- Lower body of an air-displacement pipette: carries the tip and houses piston and seal. Unscrewed by hand and autoclaved, 121 °C, 20 min. Heights are from its lower end.
- Tip: standard 200 µl cone, 4.75 mm at the end, widening 0.07 mm per mm for 10 mm.
- Piston: 4 mm; its end travels between 53 and 75.
- Seal: 5 mm outside, from 75.6, with a 5 × 1 O-ring round it; its 8.4 mm rim rests at 77.6. Above it, a 7.9 mm spring under an M10 × 0.75 cap at 121.
- Handle: M14 × 1.5 from 112 to 121; stop face 17.6 mm across at 112.
- Ejector sleeve, sliding 6 mm down: bore 5.9 mm at 9, 7 at 41, 8.5 at 68, 20.9 at 88. Four inner ribs, 1.3 mm wide, stop under the shaft at 87.5 and turn it. Its spring, 16.5 mm inside, stands at 89.5. Its collar, 16 mm inside, is guided on the shaft between 103.5 and 111.
- 50 N up on the end.
- 20,000 a year.

PVDF stands the autoclave, and moulding gives cone, gland and threads in one piece. The mould parts at the flange, so no parting line crosses the cone, where it would leak.

A 2 mm air channel leaves the cone's end, 4.35 mm across inside its broken edge, 11.7 mm²: 50 N is 4.3 MPa. At the top, six ribs seat on the handle's face with about 8 mm² in all, or 6 MPa. Buckling is to be tested.

The piston's chamber begins at 52 mm, 1 mm below its lowest point, and widens from 4.3 mm upward so that the core pin can leave. Up to 73 mm the outside stays within 7.5 mm, to pass the sleeve. Above that it swells to make room for the gland.

The gland is 6.55 mm wide. Round the 5 mm seal that leaves 0.775 mm for a 1 mm cord, a squeeze of 22%. Its mouth flares to 7.2 mm to lead the ring in.

A 20.4 mm flange stops the sleeve and carries its spring. Four notches, 1.8 mm wide, take the ribs that turn the shaft.

The part in build123d (millimetres):

```python
"""Shaft."""

from build123d import *

GATE_FLAT = 0.6  # sinks a gate's vestige below a rim that fits or slides
UP = (Align.CENTER, Align.CENTER, Align.MIN)
HANDLE_Z = 148
RING_H = 8
TIP_L = 51
CONE_D = 4.75
CONE_L = 10
TAPER = 0.07
CONE_SEAT = 7
SHAFT_Z = TIP_L - CONE_SEAT
CHAMBER_Z, GLAND_Z, GLAND_H, GLAND_D = 52, 76, 1.6, 6.55
FLANGE_Z, FLANGE_H, FLANGE_D, SPLINES = 87.5, 2, 20.4, 4
THREAD_Z = HANDLE_Z + RING_H - SHAFT_Z
THREAD_D = 14
THREAD_L = 9
PLUG_D = 10
PLUG_L = 3.5
SEAL_D = 5
CORD = 1
BARREL_D = 8.5
PISTON_D = 4
BREAK = 0.2


def turned(*outline):
    """A solid of revolution about z, from (radius, z) corners."""
    with BuildPart() as body:
        with BuildSketch(Plane.XZ):
            Polygon(*outline, align=None)
        revolve(axis=Axis.Z)
    return body.part


top, deck = THREAD_Z + THREAD_L, FLANGE_Z + FLANGE_H
with BuildPart() as shaft:  # tip cone 200
    add(turned((0, 0), (CONE_D / 2 - BREAK, 0), (CONE_D / 2 + BREAK * TAPER / 2, BREAK), ((CONE_D + CONE_L * TAPER) / 2, CONE_L), (3.75, GLAND_Z - 3), (5.9, GLAND_Z + 0.5),
               (6.1, FLANGE_Z), (FLANGE_D / 2, FLANGE_Z), (FLANGE_D / 2, deck), (THREAD_D / 2 + 0.2, deck), (THREAD_D / 2, THREAD_Z), (THREAD_D / 2, top), (0, top)))
    with BuildSketch(Plane.XY.offset(deck)):  # ribs guide the ejector sleeve's collar and seat on the handle's stop face
        with PolarLocations(6.95, 6):
            Rectangle(2, 2.2)
    extrude(amount=THREAD_Z - deck, taper=0.5)
    with Locations((0, 0, FLANGE_Z)), PolarLocations(FLANGE_D / 2, SPLINES, 45):  # notches for the sleeve's ribs
        Box(2, 1.8, FLANGE_H, align=UP, mode=Mode.SUBTRACT)
    with Locations((0, 0, FLANGE_Z)), PolarLocations(FLANGE_D / 2, 2):  # flats for the two gates
        Box(2 * GATE_FLAT, FLANGE_D, FLANGE_H, align=UP, mode=Mode.SUBTRACT)
    # air channel, piston chamber, room for the seal's nose, gland with its lead-in, ledge for the seal, spring barrel, thread for the cap
    add(turned((0, 0), (1, 0), (1.45, CHAMBER_Z - 1.5), (PISTON_D / 2 + 0.15, CHAMBER_Z), (PISTON_D / 2 + 0.36, GLAND_Z - 1),
               (SEAL_D / 2 + 0.05, GLAND_Z), (GLAND_D / 2, GLAND_Z), (GLAND_D / 2, GLAND_Z + CORD), (SEAL_D / 2 + CORD + 0.1, GLAND_Z + GLAND_H),
               (BARREL_D / 2, GLAND_Z + GLAND_H), (4.58, top - PLUG_L - 0.5), (PLUG_D / 2, top - PLUG_L - 0.5), (PLUG_D / 2, top), (0, top)), mode=Mode.SUBTRACT)

result = shaft.part
```
